- Main part of the iron core in a small mains transformer: it carries the flux through the coil and back round both sides.
- Datum: centre of the coil, y along the coil's axis towards the yoke, x across.
- Coil: a finished block 49.1 mm wide (x) and 37 mm long (y), with a hole 25.3 mm wide and 20.4 mm high. It is pushed on from the yoke's side.
- Yoke: a separate bar, 75 x 12.5 x 20 mm, closes the open side.
- Two M3 bolts at (±31.25, -25) clamp the core to a flat bracket.
- Electrical duty: 900 turns at up to 126.5 V, 50 Hz, continuously, in a closed case at up to 40 °C room temperature.
- Needed: 2,000 a year.

The coil's hole admits a centre limb of 25 x 20 mm, so the first check is its flux: 126.5 V / (4.44 × 50 Hz × 900 × 0.0005 m²) = 1.27 T. Silicon steel bears that. M400-50A loses at most 4 W/kg at 1.5 T, so 0.43 kg gives less than 1.8 W.

The flux splits in two behind the coil, so the outer limbs and the back need only half the width, 12.5 mm. The windows are 12.5 x 37.5 mm and leave the coil 0.45 mm at each side and 0.25 mm at each end.

These proportions also save steel. Two E sheets stamped with their limbs end to end enclose two openings of 12.5 x 75 mm, and each opening is a yoke sheet. Forty sheets of 0.5 mm make the 20 mm stack; thin sheets keep eddy currents low. They interlock in the die, so the stack is handled as one piece. The 3.4 mm bolt holes sit in the back corners.

The model, in OpenSCAD:

```openscad
// E core. x and y as in the brief; z = 0 is the face on the bracket, 10 mm below the coil's centre.

$fn = 96;

M3_CLEAR = 3.4;
LIMB = 25;
STACK = 20;
CORE_BOLTS = [for (x = [-1, 1]) [x * 1.25 * LIMB, -LIMB]];
eps = 0.01;

// A rectangle between limits.
module patch(x0, x1, y0, y1) {
    translate([x0, y0]) square([x1 - x0, y1 - y0]);
}

// A length of the scrapless EI pattern.
module lamination(y0, y1) {
    difference() {
        patch(-1.5 * LIMB, 1.5 * LIMB, y0, y1);
        // Winding windows, open at the ends of the limbs
        for (x = [-0.75 * LIMB, 0.75 * LIMB])
            patch(x - LIMB / 4, x + LIMB / 4, -0.75 * LIMB, 0.75 * LIMB + eps);
        for (p = CORE_BOLTS)
            translate(p) circle(d = M3_CLEAR);
    }
}

linear_extrude(STACK)
    lamination(-1.25 * LIMB, 0.75 * LIMB);
```
